The foot carries a six-axis arm on a mobile robot. One is needed. Heights are from the mounting plate, radii from the first joint's axis.

- Plate: seat 100.02 mm across and 3.5 deep, four M8 threads on a 114 circle at 45 degrees, and a 6 mm dowel at radius 57, standing 6 proud.
- Reducer: its output face points down at height 73, 54 mm across, with eight M4 threads on a 42 circle and a 3 mm dowel on the same circle, midway between two threads. Its housing, up to 78 mm across, turns with the shoulder and reaches down to 76.
- The turning shoulder, a 91 mm barrel, begins at 93. Leave a 1.3 mm gap; a seal ring, 84 mm outside, runs on the foot's top.
- The M8 bolts are tightened from above, past the barrel.
- A 5.8 mm cable comes in sideways at height 26, directly above the plate's dowel, through a sleeve for a 12 mm hole, and goes up the axis.
- Loads: 70 N m tilting, 70 N m twisting. Oil mist.

Nearly every surface is round about the joint's axis, so the foot is turned from a billet of 6061, hollow side first. Bolt pockets and holes follow on the mill.

A flange, 136 mm across and 10 mm thick, sits on the plate. A 99.96 mm spigot centres it, and the dowel fixes its angle: 70 N m at 57 mm is 1.2 kN, 43 MPa in a 6 mm pin. Above, the body curves in to 91 mm, level with the barrel, and ends at 91.7.

The reducer's output is screwed to an inner floor, 6 mm thick, from inside the hollow. That hollow, 94 mm wide at the bottom, also gives the cable room to turn from the side port up into the axis.

Pockets of 16 mm let the M8 heads down onto the flange and leave 2 mm of wall inside them. Even if only that 2 mm ring carried the tilting moment, it would see 5 MPa. Paint protects the outside.

The model, in CadQuery:

```python
"""Foot. A spigot centres it on the arm plate, and a dowel sets its angle and takes the first joint's torque."""

import cadquery as cq

SHOULDER_H = 223
J1_SEAT = 130
BIG_R = 45.5
SEAM = 1.3
SOCKET_PLATE = 6
CABLE_HOLE = 20
FOOT_R, FOOT_T, FOOT_BOLT_R, FOOT_PORT_Z, SPIGOT_D, SPIGOT_H, FOOT_DOWEL = 68, 10, 57, 26, 100, 3, 6
LARGE = dict(flange=78, screws=8, out_z=20, out_d=54, out_pcd=42, out_m=4)
CLEAR = {2.5: 2.9, 3: 3.4, 4: 4.5, 5: 5.5, 6: 6.6, 8: 9}


def ring(pcd, count, z=0, start=0):
    return cq.Workplane("XY", origin=(0, 0, z)).polarArray(pcd / 2, start, 360, count)


def holes(places, d, depth):
    """Round holes, each down from its place."""
    return places.circle(d / 2).extrude(-depth)


BUSH_D = 12
FOOT_DOWEL_HOLE = FOOT_DOWEL + 1

FOOT_H = SHOULDER_H - J1_SEAT  # the first reducer's seat
FOOT_FACE = FOOT_H - LARGE["out_z"]
FOOT_SECTION = (
    cq.Workplane("XZ")
    .moveTo(47, -SPIGOT_H)
    .lineTo(SPIGOT_D / 2 - 0.5, -SPIGOT_H)
    .lineTo(SPIGOT_D / 2 - 0.02, 0.5 - SPIGOT_H)
    .lineTo(SPIGOT_D / 2 - 0.02, 0)
    .lineTo(FOOT_R, 0)
    .lineTo(FOOT_R, FOOT_T)
    .lineTo(60, FOOT_T)
    .radiusArc((BIG_R, 66), 116)
    .lineTo(BIG_R, FOOT_H - SEAM)
    .lineTo(LARGE["flange"] / 2 + 1.1, FOOT_H - SEAM)
    .lineTo(LARGE["flange"] / 2 + 0.6, FOOT_H - SEAM - 0.5)
    .lineTo(LARGE["flange"] / 2 + 0.6, FOOT_FACE + 2)
    .lineTo(LARGE["out_d"] / 2 + 0.02, FOOT_FACE + 2)
    .lineTo(LARGE["out_d"] / 2 + 0.02, FOOT_FACE)
    .lineTo(CABLE_HOLE / 2, FOOT_FACE)
    .lineTo(CABLE_HOLE / 2, FOOT_FACE - SOCKET_PLATE)
    .lineTo(41, FOOT_FACE - SOCKET_PLATE)
    .lineTo(41, 52)
    .lineTo(47, 14)
    .close()
)
FOOT_PORT, FOOT_POCKET_D = cq.Workplane("YZ", origin=(60, 0, FOOT_PORT_Z)), 16
FOOT_DOWEL_AT = cq.Workplane("XY", origin=(FOOT_BOLT_R, 0, 0))

foot = (
    FOOT_SECTION.revolve(360, (0, 0, 0), (0, 1, 0))
    .cut(holes(ring(2 * FOOT_BOLT_R, 4, FOOT_H, 45), FOOT_POCKET_D, FOOT_H - FOOT_T))
    .cut(holes(ring(2 * FOOT_BOLT_R, 4, FOOT_T, 45), CLEAR[8], FOOT_T))
    .cut(holes(ring(LARGE["out_pcd"], LARGE["screws"], FOOT_FACE), CLEAR[LARGE["out_m"]], SOCKET_PLATE))
    .cut(holes(ring(LARGE["out_pcd"], 1, FOOT_FACE, -180 / LARGE["screws"]), 3.02, SOCKET_PLATE))
    .cut(holes(FOOT_PORT, BUSH_D, 20))
    .cut(FOOT_DOWEL_AT.circle((FOOT_DOWEL + 0.02) / 2).extrude(FOOT_DOWEL_HOLE))
)

result = foot
```
